A bonder's rocking arm rests on a motor-driven height stop through this part, and the joint doubles as an electrical switch carrying 2 mA. Datum: the middle of its top end, with its axis upright.

- Above: a metal cross pin, 10 mm in diameter, bears on the top with about 2 N.
- Below: the arm has an M4 thread, 11 mm deep, whose mouth is 70 mm under the datum. The height must be adjustable by hand and stay set.
- Beside it: a 4 mm lifting pin, also crosswise. At rest, with the arm level, it is 63 mm under the datum with its centre 4.5 mm from the axis, and must not touch. As it rises it has to push the part sideways. It ends 47.8 mm under the datum, 7.0 mm from the axis, and must stay there without being driven back down.

The air is clean and dry. Quantity: 200 a year.

Three jobs meet on one axis: contact, adjustment and a ramp. All are round, so I turn it from brass bar. It is plated all over with plain nickel, 5 µm thick. Black nickel would be wrong for the contact face: it contains sulphides, conducts poorly and soon wears off. On the thread, the plating adds 4 × 5 = 20 µm to the pitch diameter, which the 22 µm allowance of a 6g thread takes up.

The lowest 15 mm is an M4 thread. With 8 mm of it in the arm, a lock nut still fits on top.

Above the thread a cone grows from 4 to 10 mm in diameter over 15 mm, a slope of 11°. At rest the lifting pin faces the 4 mm end, and 4.5 − 2 − 2 leaves almost 0.5 mm of air. At the top it lies on a short cylinder, 46 to 48 mm under the datum, where 5 + 2 gives the required 7.0 mm. A cylinder has no slope to push the pin back down. The pin lies only 0.2 mm above the cone, so the lift must be checked once the height is set.

The rest is a plain 5 mm stem, 44 mm long to its flat top. A 2 mm cross hole, 39 mm down, takes a tommy bar for setting the height.

The part in OpenSCAD (millimetres):

```openscad
// Contact screw. The cross pin bears on its top. The lifting pin rides up its cone, and so tilts the arm to 4 degrees from level.
// Brass, plated all over with 0.005 of plain nickel; black nickel conducts poorly.

$fn = 96;

CONTACT_THREAD = [-63, -78];  // from the screw's top
CONTACT_CONE = [10, -48, -44];  // from the screw's top. The cone's diameter, crest and shoulder

root = CONTACT_THREAD[0];
tip = CONTACT_THREAD[1];
d = CONTACT_CONE[0];
crest = CONTACT_CONE[1];
shoulder = CONTACT_CONE[2];

// Revolves (radius, z) about z.
module lathe(profile) {
    rotate_extrude() polygon(profile);
}

function shank(d, length) = [[0, -length], [0.38 * d, -length], [d / 2, 0.12 * d - length]];

difference() {
    lathe([
        each shank(4, -tip),
        [2, root],
        [d / 2, crest],
        [d / 2, shoulder - 2],
        [2.5, shoulder],
        [2.5, -0.3],
        [2.2, 0],
        [0, 0]
    ]);
    translate([0, 0, shoulder + 5])
        rotate([90, 0, 0])
            cylinder(d = 2, h = 6, center = true);
}
```
